Between the body of a folding spray drone and the hinge in each arm runs a straight tube, which carries a rotor's full thrust of 130 N, acting upward 700 mm from the aircraft's centre. Measured outward from that centre, a clamp with a 40 mm bore grips the tube from 88 to 154 mm and its 3 mm dowel enters from below at 92 mm; a liner made to suit the tube's inside will be bonded in from 88 to 164 mm, with a 4 mm rubber plug before it; the hinge's 40.3 mm socket takes the tube from 298 mm to a floor at 368 mm, with a 4 mm cross pin from one side at 314 mm. A 10 mm bundle of wires runs inside, mist and rain reach the outside, and the yearly need is 1,200.

Bending is worst where the liner ends, at 164 mm: 130 N × 0.536 m = 70 N m. A 40 x 1 mm tube has a section modulus of 1,166 mm³, so the stress is 60 MPa, less than a quarter of what 6061-T6 yields at. A thicker wall would only add mass, and the one place that needs more, the clamp, gets the liner.

Stock tube sawn to length needs no tooling. At 284 mm it weighs about 94 g. It runs from 84 mm, which leaves room for the plug ahead of the liner, to the socket's floor at 368 mm.

The two holes are 3.1 and 4.1 mm, 0.1 mm over their pins, and each goes through one wall only. The dowel's hole is at the clamp's inner end, where little bending is left. The cross pin's hole is in the side, on the neutral axis for lift. Anodising protects the surface.

CAD program (CadQuery, mm):

```python
"""Inner tube."""

import cadquery as cq

SLIP = 0.1  # play on the diameter of a spigot or pin hole
FOLD_R = 382
CLAMP_R = 121
CLAMP_L = 66
CLAMP_T = 8
CLAMP_RING_X = (CLAMP_L - CLAMP_T) / 2
DOWEL_D = 3
TUBE_D, TUBE_WALL = 40, 1
TUBE_START = 84
TUBE_BORE = TUBE_D - 2 * TUBE_WALL
END_WALL = 14
FORK_PIN_X = -68
SHEAR_PIN_D = 4


INNER_TUBE = (TUBE_START, FOLD_R - END_WALL, CLAMP_R - CLAMP_RING_X, FOLD_R + FORK_PIN_X)  # from, to, dowel hole, shear pin hole


def arm_tube(start, end, dowel, pin):
    tube = (
        cq.Workplane("YZ", origin=(start, 0, 0))
        .circle(TUBE_D / 2)
        .circle(TUBE_BORE / 2)
        .extrude(end - start)
    )
    for x, way, d in ((dowel, (0, 0, -1), DOWEL_D), (pin, (0, -1, 0), SHEAR_PIN_D)):
        plane = cq.Plane(origin=(x, 0, 0), xDir=(1, 0, 0), normal=way)
        tube = tube.cut(cq.Workplane(plane).circle((d + SLIP) / 2).extrude(TUBE_D))
    return tube


result = arm_tube(*INNER_TUBE)
```
